The core of a scrubbing brush on a pool robot, with a fixed motor can inside it. Axial positions x are from the robot's centre plane, in mm.

- Room: x 2.1 to 131.
- Inner end runs on a plastic ball bearing 45 × 58 × 7 at x 11 to 18, pushed in from x 0; about 5 N.
- Outer end is driven by a hexagon 12.4 across flats, x 119 to 130, slightly tapered. 1.2 N·m rated, 66 rpm.
- Motor can: radius 24 to x 11, with screw heads out to 26.4, then radius 22.5 to x 114; a nose of radius 10 goes on to x 117.
- Finned rubber sheet: bore 62.5 at the inner end, tapering to 59.9 at the outer, to be stretched 2 per cent, x 6.2 to 129. Tabs on both edges of its seam, together 7.2 × 15.4 with a gap of 1.5 between the edges, push in at x 32, 70 and 108. Their barbs catch behind the wall and reach in to radius 23.8.
- It must fill and drain by itself. Sandy pool water.
- 60,000 a year.

The sheet fixes the outside: 62.5 mm stretched by 2 per cent gives 63.8 mm at the flange, and from there the roller tapers with the sheet to 61.2 mm. The bearing and the tabs fix the inside. A 56.2 mm bore, tapering alike, leaves a 3.7 mm wall, a shoulder for the 58 mm bearing, and room for the barbs outside the motor can.

ABS is enough for a wall this thick at 1.2 N·m. One long core forms the inside, so the roller is open at the bearing end and closed by a 3 mm wall at the other.

In that wall a hub runs in to x 119, 2 mm short of the can's nose, and gives the hexagon 10 mm of length. The hole tapers with the driver and has 0.2 mm of play, so the roller slides on without force.

Three slots of 7.5 × 16.1 mm take the tabs. They lie in one line, so one slide makes them, and the 1.5 mm gap between the tabs lets water in and out. A 2 mm flange at the inner end stops the sheet creeping toward the middle.

CAD program (FreeCAD, mm):

```python
"""Roller, drawn along z, which is the brief's x: z = 0 is the robot's centre plane."""

import math
import FreeCAD as App
import Part
from FreeCAD import Vector

DRAFT = 0.6


def polar(r, angle):
    return r * math.cos(math.radians(angle)), r * math.sin(math.radians(angle))


BRUSH_R = 47
SLEEVE_R = 34.3
BRUSH_TABS = (32, 70, 108)
TAB_SLOT = (7.4, 16)
ROLLER_X, ROLLER_D, ROLLER_BORE, ROLLER_FLANGE, ROLLER_HUB = (4.2, 129.2), 63.8, 56.2, 2, 119
HEX = 12.5
ROLLER_SEAT = 57.9
BIG_BEARING, BIG_BEARING_X = (45, 58, 7), 11  # size 6809 in plastic, shut in between the roller's shoulder and the motor can's; it bears about 5 N


def lean(length, draft=DRAFT):
    return length * math.tan(math.radians(draft))


def oblong(w, h, r, at):
    """The outline of a rounded rectangle square to x, w along y and h along z."""
    arcs = []
    for k, (a, b) in enumerate(((-1, -1), (1, -1), (1, 1), (-1, 1))):
        centre = at + Vector(0, a * (w / 2 - r), b * (h / 2 - r))
        points = [centre + Vector(0, *polar(r, 180 + 90 * k + turn)) for turn in (0, 45, 90)]
        arcs.append(Part.Arc(*points).toShape())
    edges = []
    for arc, following in zip(arcs, arcs[1:] + arcs[:1]):
        edges += [arc, Part.makeLine(arc.valueAt(arc.LastParameter), following.valueAt(following.FirstParameter))]
    return Part.Wire(edges)


def turned(points):
    """The outline (radius, height) turned about z."""
    outline = [Vector(r, 0, z) for r, z in points]
    return Part.Face(Part.makePolygon(outline + outline[:1])).revolve(Vector(0, 0, 0), Vector(0, 0, 1), 360)


def hexagon(flats, z):
    return Part.makePolygon([Vector(*polar(flats / math.sqrt(3), 60 * k), z) for k in (0, 1, 2, 3, 4, 5, 0)])


def hex_socket(flats, start, end, draft):
    """A hexagonal prism that narrows from the start level to the end level."""
    narrow = flats - 2 * lean(abs(end - start), draft)
    return Part.makeLoft([hexagon(narrow, end), hexagon(flats, start)], True, True)


def roller_inside(x):
    return ROLLER_BORE / 2 - lean(x - BIG_BEARING_X - BIG_BEARING[2])


def tab_slots():
    """Three slots for the brush's tabs; they also let the roller fill and drain."""
    w, h, r = TAB_SLOT[0] + 0.4, TAB_SLOT[1] + 0.4, 0.5
    start, end = -BRUSH_R, -ROLLER_BORE / 2 + 3
    d = lean(end - start)
    return [Part.makeLoft([oblong(w, h, r, Vector(start, 0, x)),
                           oblong(w - 2 * d, h - 2 * d, r - d, Vector(end, 0, x))], True, True)
            for x in BRUSH_TABS]


inner, outer = ROLLER_X
r, seat, shoulder = ROLLER_D / 2, ROLLER_SEAT / 2, BIG_BEARING_X + BIG_BEARING[2]
roller = turned([(29.6, inner), (SLEEVE_R + 0.7, inner), (SLEEVE_R + 0.7, inner + ROLLER_FLANGE),
                 (r, inner + ROLLER_FLANGE), (r - lean(outer - inner - 3), outer - 1), (r - 2, outer), (0, outer),
                 (0, ROLLER_HUB), (9.3, ROLLER_HUB), (9.4, outer - 3), (roller_inside(outer - 3), outer - 3),
                 (ROLLER_BORE / 2, shoulder), (seat - 0.035, shoulder), (seat + 0.035, BIG_BEARING_X + 0.5), (29.5, BIG_BEARING_X - 0.5)])
roller = roller.cut(hex_socket(HEX + 0.1, outer + 1, ROLLER_HUB - 1, DRAFT))
roller = roller.cut(hex_socket(HEX + 1, outer, outer - 0.6, 45))
for slot in tab_slots():
    roller = roller.cut(slot)

result = roller.removeSplitter()
Part.show(result)
```
